Job: close the rear opening of an outdoor insulated cabinet, 500 x 1000 mm, and come off for wiring. Positions are from the panel's centre, depths from its outer face.
- A 4 mm sealing lip runs round the opening on a rectangle of 374 x 868 mm, its tip 13 mm deep.
- The panel carries a foam ring, 24 wide and 15 high, that the lip must enter by 6 mm. The foam pushes back with 0.4 N/mm.
- The cabinet's flanges offer blind holes for 4.8 mm screws at x ±212, y ±215 and ±410, 28.3 mm deep. There are none along top and bottom.
- The cabinet's outer edge lies 29 mm deep. Inside the opening, 370 x 865 mm, keep within 45 mm.
- Water jets, sun, frost and 20 J knocks.
- 8,000 a year.

Screws stand only along the two long sides, so the panel itself must hold the foam down at top and bottom. It is a compression-moulded SMC tray, 498 x 988 x 25 mm with a 4 mm wall, and six cross ribs 32 mm high stiffen it. One such rib makes an 80 mm strip of the skin roughly 70 times as stiff. The outer ribs lie at y ±410, level with the outer screws.

The squeeze must not depend on how hard a screw is driven. Each screw sits in a well whose 23 mm boss reaches past the rim and lands on the flange, with a 4 mm floor under the head. All eight wells are outside the foam, so their holes need no seal.

Two low ribs form a track that holds the foam ring. The rim stops 4 mm short of the cabinet and shields the foam from jets. All features lie along the pull.

The part in CadQuery (millimetres):

```python
"""Rear panel."""

from math import cos, radians, sin, tan
import cadquery as cq

WIDTH, DEPTH, HEIGHT = 500, 420, 1000
WALL, RIB, DRAFT = 4, 2.8, 1
CORNER_R, ROOT_R = WALL / 2, RIB / 2  # inside corners are rounded by half the wall, or half the rib
LEAN = tan(radians(DRAFT))
BODY_DEPTH = 362
SEAM_Z = 70
FRAME = 65
STATIONS = (-390, -195, 0, 195, 390)  # pairs of blind holes up each flange, from mid-height
LOCK_STATIONS = STATIONS[:2] + STATIONS[3:]
HOLE_IN, HOLE_PITCH = 38, 40
SHELL_CLEAR = 5.5
DOOR_WIDTH, DOOR_HEIGHT, DOOR_DEPTH, DOOR_EDGE = 498, 988, 25, 5
BEVEL, BEVEL_ANGLE = 42, 3
GASKET_X, GASKET_Y = WIDTH / 2 - FRAME + WALL / 2, HEIGHT / 2 - SEAM_Z + WALL  # its middle lies on the lip
GASKET_WIDTH = 24
TRACK_HEIGHT = 6
CROSS_RIBS, CROSS_PITCH, CROSS_HEIGHT, CROSS_ROOT = 6, 164, 32, 3.6

# Planes on the drafted flanges, with z out of the face
REAR_SEATS = [
    cq.Plane(
        origin=(
            side * (WIDTH / 2 - HOLE_IN * cos(radians(DRAFT))),
            y + HOLE_PITCH / 2 * y / abs(y),
            (BODY_DEPTH - DEPTH) / 2 + HOLE_IN * sin(radians(DRAFT)),
        ),
        xDir=(0, 1, 0),
        normal=(side * sin(radians(DRAFT)), 0, cos(radians(DRAFT))),
    )
    for side in (-1, 1)
    for y in LOCK_STATIONS
]


def stand(block, height, at):
    """Put a block on `at`, or hang it from there if its height is negative."""
    if height < 0:
        block = block.rotate((0, 0, 0), (1, 0, 0), 180)
    return block.translate(at)


def prism(length, width, height, corner=0, at=(0, 0, 0)):
    """A block that stands on `at`, or hangs from it if its height is negative, and narrows by the draft."""
    profile = cq.Sketch().rect(length, width)
    if corner:
        profile = profile.vertices().fillet(corner)
    block = cq.Workplane("XY").placeSketch(profile).extrude(abs(height), taper=DRAFT)
    return stand(block, height, at)


def post(d, height, at=(0, 0, 0), draft=DRAFT):
    block = cq.Workplane("XY").circle(d / 2).extrude(abs(height), taper=draft)
    return stand(block, height, at)


def slab(inset):
    """The outer shape of a panel, or the room in it."""
    end, drop = DOOR_HEIGHT / 2, BEVEL * tan(radians(BEVEL_ANGLE))
    profile = (
        cq.Sketch()
        .polygon([
            (-end, -DOOR_DEPTH),
            (end, -DOOR_DEPTH),
            (end, -drop - inset),
            (end - BEVEL, -inset),
            (BEVEL - end, -inset),
            (-end, -drop - inset),
            (-end, -DOOR_DEPTH),
        ])
        .vertices(">Y")
        .fillet(100)
    )
    outline = prism(
        DOOR_WIDTH - 2 * inset,
        DOOR_HEIGHT - 2 * inset,
        DOOR_DEPTH + 1,
        DOOR_EDGE + 1.5 - inset,
        (0, 0, -DOOR_DEPTH),
    )
    return (
        cq.Workplane("YZ", origin=(-WIDTH / 2, 0, 0))
        .placeSketch(profile)
        .extrude(WIDTH)
        .intersect(outline)
        .faces()
        .filter(lambda face: abs(face.normalAt().z) < 0.1)
        .edges()
        .filter(lambda edge: edge.Center().z > -drop - inset - 1)
        .fillet(max(DOOR_EDGE - inset, CORNER_R))
    )


def ring(offset, width, height, z=-WALL):
    """A rib that hangs from z and runs round the opening, offset from the middle of the lip."""
    outer, inner = offset + width / 2, offset - width / 2 + height * LEAN
    rib = prism(2 * (GASKET_X + outer), 2 * (GASKET_Y + outer), -height, max(5 + outer, 3), (0, 0, z))
    return rib.cut(
        prism(2 * (GASKET_X + inner), 2 * (GASKET_Y + inner), height, max(5 + inner, 3), (0, 0, z - height))
    )


def panel(*bosses):
    track = (GASKET_WIDTH + RIB) / 2 + 0.1
    tray = slab(0).cut(slab(WALL))

    # the gasket's track, and ribs
    ribs = ring(-track, RIB, TRACK_HEIGHT + 1, 1 - WALL).union(ring(track, RIB, TRACK_HEIGHT + 1, 1 - WALL))
    for boss in bosses:
        ribs = ribs.union(boss)
    for x in (-60, 60):
        ribs = ribs.union(prism(RIB, 2 * (GASKET_Y - track), -TRACK_HEIGHT, 0, (x, 0, 1 - WALL)))
    for i in range(CROSS_RIBS):
        y = (i - (CROSS_RIBS - 1) / 2) * CROSS_PITCH
        ribs = ribs.union(prism(2 * (GASKET_X - track), CROSS_ROOT, -CROSS_HEIGHT - 1, 0, (0, y, 1 - WALL)))

    # The edges where the ribs and bosses stand on the inside of the panel's face
    x, y = WIDTH / 2 - 20, GASKET_Y + track + RIB / 2 + 0.1
    roots = cq.selectors.BoxSelector((-x, -y, -WALL - 0.1), (x, y, -WALL + 0.1))
    return tray.union(ribs).edges(roots).fillet(CORNER_R)


def wells():
    """The pockets and holes for the rear screws."""
    pockets = cq.Workplane("XY")
    for seat in REAR_SEATS:
        x, y, z = seat.origin.toTuple()
        pocket = (
            post(14, z, (x, y, 0))
            .cut(cq.Workplane(seat).box(20, 20, 2 * WALL))
            .faces("<Z")
            .edges()
            .fillet(ROOT_R)
            .union(post(SHELL_CLEAR + 0.5, WALL + 2, (x, y, z - 1), 0))
        )
        pockets = pockets.add(pocket)
    return pockets.combine()


# The wells bear on the flange and set the squeeze
rear = panel(*[
    post(23, z + WALL - 2, (x, y, 1 - WALL))
    for x, y, z in (seat.origin.toTuple() for seat in REAR_SEATS)
])
for seat in REAR_SEATS:
    rear = rear.cut(cq.Workplane(seat).rect(25, 25).extrude(-5))

result = rear.cut(wells())
```
